A cart's driven wheel moves up and down on two vertical rails. This part joins wheel, drive, springs and rail carriages. Datum: the wheel's axis.

- Outer side: a bearing housing with an 80.96 mm spigot, 12.2 mm long, and four M8 screws on a 104 mm circle.
- Inner side: a reducer with an 80 mm pilot and four M6 on 100 mm, turned 45° from the M8. The wheel's axle centres its shaft.
- Two carriages, centred ±100 mm sideways and 13 mm up, each with four M5 threads on 32 x 50 mm (width x height).
- Two spring seats with M6 threads at ±143 and ±169 mm, 15 mm below and 31 mm above the axis.
- Wheel load 1,130 N, 80 mm outside the plate; side force 900 N at 127 mm radius; peak torque 114 N m.
- Room: 190 mm sideways, 77 mm down, 115 mm up.
- Dusty, indoors; 200 a year.

Everything bolts to two parallel faces, so a flat plate is enough: 6061-T6, 360 x 138 x 15.88 mm, milled and black anodised. The corners are cut back by 6 mm.

The central bore is 81 mm. It locates the housing's spigot with 0.04 mm of play but leaves the reducer's pilot 1 mm, because the axle already centres the reducer. A second tight fit would set the two pairs of bearings against each other. A 0.5 mm lead-in helps the spigot in.

Threads set the thickness more than stress does. The M8 holes get nearly two diameters of thread in aluminium. Carriage and seat screws enter from the outer face in counterbores 5.2 and 6.5 mm deep, which keep their heads low behind the wheel.

Wheel load and side force together twist each half of the plate by about 107 N m. Over the full 138 x 15.88 mm section that is 10 MPa. Above and below the bore only two strips of 28.5 mm are left. Without the housing's help they would see about 31 MPa, a fifth of the 160 MPa or so at which 6061-T6 yields in shear.

The model, in CadQuery:

```python
"""Carrier plate. The wheel's axis is z; the outer face is z = 0."""

import math
import cadquery as cq

CLEAR = {3: 3.4, 4: 4.5, 5: 5.5, 6: 6.6, 8: 9, 10: 11}  # ISO 273 medium
SINK = {5: 10, 6: 11, 10: 18}  # counterbores for ISO 4762 heads
LEAD_IN = 0.5
WHEEL_R = 127
MODULE_L = 360
CARRIER_H, CARRIER_T, CARRIER_CORNER = 138, 15.88, 6
RAIL_X = 100
BLOCK_HOLES, BLOCK_Z = (32, 50), 140
BLOCK_SINK = 5.2
SEAT_SINK = 6.5
STRUT_X = 156
SEAT_SCREW_X = 13
SEAT_SCREW_Z = (112, 158)
REDUCER_PILOT = 80
REDUCER_PCD = 100
CARRIER_BORE = REDUCER_PILOT + 1  # centres the housing and clears the pilot: the axle alone centres the reducer, so that their bearings don't bind
HOUSING_PCD = 104
SIDES = (-1, 1)


def four(x, y):
    return [(i * x, j * y) for i in SIDES for j in SIDES]


def ring(diameter, count, start=0):
    return [(diameter / 2 * math.cos(a), diameter / 2 * math.sin(a)) for a in (math.radians(start + k * 360 / count) for k in range(count))]


BLOCK_SCREWS = [(i * RAIL_X + x, BLOCK_Z - WHEEL_R + y) for i in SIDES for x, y in four(BLOCK_HOLES[0] / 2, BLOCK_HOLES[1] / 2)]
SEAT_SCREWS = [(i * STRUT_X + j * SEAT_SCREW_X, z - WHEEL_R) for i in SIDES for j in SIDES for z in SEAT_SCREW_Z]
REDUCER_SCREWS = ring(REDUCER_PCD, 4, 45)
HOUSING_SCREWS = ring(HOUSING_PCD, 4)

plate = (
    cq.Workplane("XY")
    .rect(MODULE_L, CARRIER_H)
    .extrude(-CARRIER_T)
    .edges("|Z")
    .chamfer(CARRIER_CORNER)
    .faces(">Z")
    .workplane(origin=(0, 0, 0))
    .hole(CARRIER_BORE)
    .faces(">Z")
    .edges("%CIRCLE")
    .chamfer(LEAD_IN)
)
plate = (
    plate.pushPoints(BLOCK_SCREWS)
    .cboreHole(CLEAR[5], SINK[5], BLOCK_SINK)
    .pushPoints(SEAT_SCREWS)
    .cboreHole(CLEAR[6], SINK[6], SEAT_SINK)
    .pushPoints(REDUCER_SCREWS)
    .hole(6)  # M6
    .pushPoints(HOUSING_SCREWS)
    .hole(8)  # M8
)

result = plate
```
